Wanted: a piston for a short upright air cylinder, bore 40 mm, 6 bar with peaks of 8, 60 a year. Heights are from the bore's floor, where it rests.

It travels 18 mm and stops on a gland 36 mm above the floor. The bore starts to widen at 34.75 mm, and the rubber seal mustn't get there.

It drives a hardened shank 16 mm in diameter, which comes down through the gland and ends 10 mm above the floor when the piston rests. The shank's end narrows to 14.5 mm and has an M6 thread, and a sump below the floor has room for a screw's head. Air mustn't leak past the shank.

Bought rings to house: O-rings 34.5 x 3 outside and 16 x 2 on the shank, a slit guide ring 37 x 40 x 5 mm, and a slit magnet ring 31 x 39 x 3 mm that switches read through the cylinder's wall.

The gland and the travel leave 36 - 18 = 18 mm of height, and three outer rings must share it. From the bottom they are magnet, guide ring and seal, with lands of 1.3 to 1.5 mm. The seal's groove ends 16.5 mm up, so at the top of the travel it reaches 34.5 mm, just short of the wider bore.

The body is aluminium 6061, which doesn't disturb the magnet, turned in one chucking. At 39.6 mm it stays clear of the bore and runs on the guide ring. The seal's groove, 34.6 mm at the root, squeezes the cord by 10%.

The shank stands in a seat 8 mm deep, with its O-ring in a groove halfway down. An M6 screw from below passes a 6.6 mm hole. Upward thrust at 8 bar is 1,257 mm² × 0.8 = 1,005 N and goes straight into the shank's end, at about 8 MPa. The screw carries only the smaller downward pull.

CAD program (OpenSCAD, mm):

```openscad
// Gripper piston.

$fn = 96;
eps = 0.01;

LEAD_IN = 0.5;
PISTON_PLAY = 0.4;
RING_PLAY = 0.1;
// An O-ring, and the diameter and width of its groove: [bore, cord, root, width]
PISTON_40_RING = [34.5, 3, 34.6, 4];
SHANK_RING = [16, 2, 19.5, 2.8];
GRIP_BORE = 40;
SHANK_D = 16;
GRIP_PISTON_H = 18;
SHANK_SINK = 8;
GRIP_GUIDE_RING = [37, 5];  // groove diameter, ring width
GRIP_GUIDE_RING_Z = 8.6;
GRIP_PISTON_SEAL_Z = 14.5;
MAGNET_RING = [31, 3];
MAGNET_Z = 3.1;
SHANK_SEAL_Z = GRIP_PISTON_H - SHANK_SINK / 2;

// Half section of a bore that goes down from z, with a lead-in chamfer.
module bored(d, depth, z) {
    polygon([
        [0, z - depth],
        [d / 2, z - depth],
        [d / 2, z - LEAD_IN],
        [d / 2 + LEAD_IN + eps, z + eps],
        [0, z + eps]
    ]);
}

// Half section of a ring groove, centred on z.
module groove(d_in, d_out, z, width) {
    translate([d_in / 2, z - width / 2])
        square([(d_out - d_in) / 2, width]);
}

module outer_seal_groove(ring, z) {
    groove(ring[2], ring[2] + 4 * ring[1], z, ring[3]);
}

module inner_seal_groove(ring, z) {
    groove(ring[0] - 1, ring[2], z, ring[3]);
}

function ring_groove_width(ring) = ring[1] + 2 * RING_PLAY;

// Section of a diameter with a chamfer at each end.
function chamfered(d, z0, z1, size = LEAD_IN) = [
    [d / 2 - size, z0],
    [d / 2, z0 + size],
    [d / 2, z1 - size],
    [d / 2 - size, z1]
];

GRIP_PISTON_OUTSIDE = chamfered(GRIP_BORE - PISTON_PLAY, 0, GRIP_PISTON_H);
GRIP_PISTON_HOLE = 6.6;

rotate_extrude()
    difference() {
        polygon(concat(
            [[GRIP_PISTON_HOLE / 2, 0]],
            GRIP_PISTON_OUTSIDE,
            [[GRIP_PISTON_HOLE / 2, GRIP_PISTON_H]]
        ));
        bored(SHANK_D, SHANK_SINK, GRIP_PISTON_H);
        outer_seal_groove(PISTON_40_RING, GRIP_PISTON_SEAL_Z);
        groove(GRIP_GUIDE_RING[0], GRIP_BORE, GRIP_GUIDE_RING_Z, ring_groove_width(GRIP_GUIDE_RING));
        groove(MAGNET_RING[0], GRIP_BORE, MAGNET_Z, ring_groove_width(MAGNET_RING));
        inner_seal_groove(SHANK_RING, SHANK_SEAL_Z);
    }
```
